A sintered damper piston must slide and seal in a steel cylinder without metal touching metal. Heights are from the piston's middle, upward toward the rod.

- The cylinder's honed bore is 35 mm.
- The piston has a raised belt 33.4 mm in diameter, from -5 to +5 mm. Above and below it the piston is 31.4 mm.
- A valve disc 30.8 mm across lies at +7 mm. Oil leaves past its edge and needs at least 60 mm² there.
- Pressure peaks at 11 MPa, always from above. Sealing matters most then; slight leakage the other way is harmless.
- The piece must stay on the belt through strokes both ways, in mineral oil from -30 to 80 °C.
- Yearly need: 20,000.

Filled PTFE slides with little friction and can be shaped hot on the piston itself. I cut a ring from thin tube, slip it over, and let a hot die size it and fold it in at both edges of the belt. The folds hold it in both directions, so the piston needs no groove or clip.

The body is 0.75 mm thick and 34.9 mm outside, which leaves 0.1 mm of play in the bore for guiding.

Above the belt the band runs on as a lip, flared to 35.3 mm when free and 0.5 mm thick at its edge. It springs lightly against the bore, and pressure from above gets behind it and presses it on, so it seals hardest when it has to.

The lip ends at +9 mm. Beside the valve disc it leaves a ring about 1 mm wide, some 100 mm², for the oil.

CAD program (CadQuery, mm):

```python
"""Piston band. Drawn as hot-formed over both edges of the piston's belt. Its body guides; its flared lip springs against the bore,
and the oil's pressure in rebound presses it on."""

import cadquery as cq

bore = 35
piston_d = 31.4
belt_d = 33.4
belt_h = 10
band_t, lip_h, lip_t, lip_grip = 0.75, 4, 0.5, 0.3


def turned(*points):
    """A round body from its half section (r, z)."""
    return cq.Workplane("XZ").polyline(points).close().revolve(360, (0, 0, 0), (0, 1, 0))


hub, belt, edge, tip = piston_d / 2, belt_d / 2, belt_h / 2, (bore + lip_grip) / 2
r, neck = belt + band_t, belt - band_t

result = turned((hub, -edge - band_t), (belt + band_t / 2, -edge - band_t), (r, -edge - band_t / 2), (r, edge), (belt, edge + 1), (tip, edge + lip_h),
              (tip - lip_t, edge + lip_h), (neck, edge + 1), (neck, edge), (belt, edge), (belt, -edge), (hub, -edge))
```
